This wall closes the rear of the housing round a sweeper's roller brush. With the paving and the centre line as datum, the housing's sides stand 256 mm to each side and the deck's underside is 335 mm up. The roller, 250 mm thick, turns 140 mm ahead of the wall and throws stones at 9 m/s. A rubber flap, which has to end 3 mm above the paving, hangs on the wall's rear by three M5 screws, 92 mm up, at the middle and 220 mm to each side. Two bosses for the right side's removable door are welded to the rear face. The wall itself stays at least 60 mm above the paving; 200 machines a year.

Stones and weld seams call for steel, and a flat laser-cut blank of 3 mm S235 does the job without a bend. It measures 512 × 260 mm and fills the space between the sides, up to the deck. It is powder coated after welding.

The lower edge lies 75 mm above the paving, 15 mm more than asked. The flap bridges the rest and can be replaced when it wears.

The flap's screws go into self-clinching nuts in 6.4 mm holes. A thread cut in the 3 mm sheet would have fewer than four turns, too few for screws that are undone at every change of flap. The holes' centres lie 17 mm above the edge, so the nuts have metal all round. The roller's bristles stay 15 mm away at rest.

The part in FreeCAD (millimetres):

```python
"""Case back, drawn lying flat: x runs across from the centre line, y is the height above the paving."""

import FreeCAD as App
import Part
from FreeCAD import Vector

WAIST = 340
DECK_T = 5
UNDER = WAIST - DECK_T
CLINCH = {4: (5.4, 7.9, 2), 5: (6.4, 8.7, 2), 6: (8.7, 11, 4), 8: (10.5, 12.7, 5.5)}  # self-clinching nuts: hole, body, height
CASE_X = 256
CROSS_LOW = 75
CASE_T = 3
CROSS_FLAP_Z = CROSS_LOW + 17
CROSS_FLAP = (-220, 0, 220)


def sheet(u0, u1, v0, v1, t):
    """A flat blank, half its thickness to each side of z = 0."""
    return Part.makeBox(u1 - u0, v1 - v0, t, Vector(u0, v0, -t / 2))


def pierce(shape, points, d):
    return shape.cut([Part.makeCylinder(d / 2, 40, Vector(x, y, -20)) for x, y in points])


p = sheet(-CASE_X, CASE_X, CROSS_LOW, UNDER, CASE_T)
p = pierce(p, [(x, CROSS_FLAP_Z) for x in CROSS_FLAP], CLINCH[5][0])

result = p
Part.show(result)
```
